All cables and the air hose of a palletizing robot plug in through this plate at the rear of its iron base. Positions are x to the right of the middle, seen from outside, and y up from the base's underside. The opening behind spans x ±292, y 40 to 158, with M6 threads at x ±103 and ±309, y 22 and 177. A sponge frame 3 thick and 8.5 wide seals around it. The plate carries a power socket (body 74 × 44, M4 screws at ±44, ±16) at (0, 72), M20 sockets at (−130, 120) and (±78, 64), and an M6 earth screw at (110, 130). A board on M4 standoffs sits at (215 ± 54, 100 ± 34); its buttons, at x 176, 202, 228 and 254, y 120, are pressed from outside through a 2 mm rubber membrane, which seals their holes under a guard held by M4 screws at x 154 and 276. Socket shells must be earthed to the base. 500 a year; dust and splashes.

A flat part with this many openings suits laser cutting, and a change of socket then costs only a new cutting file. S235 is cheap and conducts well enough to carry the cable screens to the base.

The thickness is 6 mm for two reasons. An M4 thread gets eight turns in it, so power socket, board and guard need no nuts. It also leaves 4 mm under the gasket's groove.

That groove is milled in the back, 10 wide and 2 deep, just inside the mounting screws. It squeezes the 3 mm sponge by a third, while the metal outside it rests on the base. This contact carries the screens to the base, and a lead on the M6 screw earths the plate, so back, threads and socket seats are masked during powder coating. The bare rim lies outside the sponge, where splashes would rust it and spoil the contact, so the plate must be zinc-plated before it is coated.

The power opening is 76 × 46, 1 mm clear of the socket's body all round. The M20 holes are 20.4 and the button holes 10 mm.

The part in OpenSCAD (millimetres):

```openscad
// Connector plate.

$fn = 96;
eps = 0.01;

function grid(xs, ys) = [for (x = xs, y = ys) [x, y]];
function pair(half, middle = 0) = [middle - half, middle + half];
function shifted(points, by) = [for (p = points) p + by];

CLEAR_M6 = 6.6;
REBATE = 2;
REBATE_WIDTH = 10;
// x0, x1, y0, y1, corner radius
PANEL_LAND = [-319, 319, 13, 186, 4];
PANEL_OPENING = [-292, 292, 40, 158, 3];
PLATE_SCREWS = grid([-309, -103, 103, 309], [22, 177]);
BRAKE_BOARD_HOLES = grid(pair(54), pair(34));
PLATE_EARTH = [110, 130];
PLATE = 6;
POWER_SOCKET = [0, 72];
POWER_SCREWS = grid(pair(44), pair(16, 72));
ROUND_SOCKETS = [
    [-130, 120],  // signal
    [78, 64],     // gripper
    [-78, 64]     // air
];
BRAKE_BOARD_AT = [215, 100];
BUTTONS = grid([-39, -13, 13, 39], [20]);
GUARD_SCREWS = grid(pair(61), [20]);

function widened(sizes, by) =
    [sizes[0] - by, sizes[1] + by, sizes[2] - by, sizes[3] + by, sizes[4] + by];

function centred(length, width, r = 0, centre = [0, 0]) =
    concat(pair(length / 2, centre[0]), pair(width / 2, centre[1]), [r]);

// A rectangle with rounded corners
module oblong(sizes) {
    r = sizes[4];
    translate([sizes[0] + r, sizes[2] + r])
        offset(r = r)
            square([sizes[1] - sizes[0] - 2 * r, sizes[3] - sizes[2] - 2 * r]);
}

module holes(d, places) {
    for (p = places)
        translate(p) circle(d = d);
}

difference() {
    linear_extrude(PLATE)
        difference() {
            oblong(PANEL_LAND);
            holes(CLEAR_M6, PLATE_SCREWS);
            holes(20.4, ROUND_SOCKETS);
            holes(4, POWER_SCREWS);
            holes(4, shifted(concat(BRAKE_BOARD_HOLES, GUARD_SCREWS), BRAKE_BOARD_AT));
            holes(6, [PLATE_EARTH]);
            holes(10, shifted(BUTTONS, BRAKE_BOARD_AT));
            oblong(centred(76, 46, 3, POWER_SOCKET));
        }

    // The gasket's groove
    translate([0, 0, -eps])
        linear_extrude(REBATE + eps)
            difference() {
                oblong(widened(PANEL_OPENING, REBATE_WIDTH));
                oblong(PANEL_OPENING);
            }
}
```
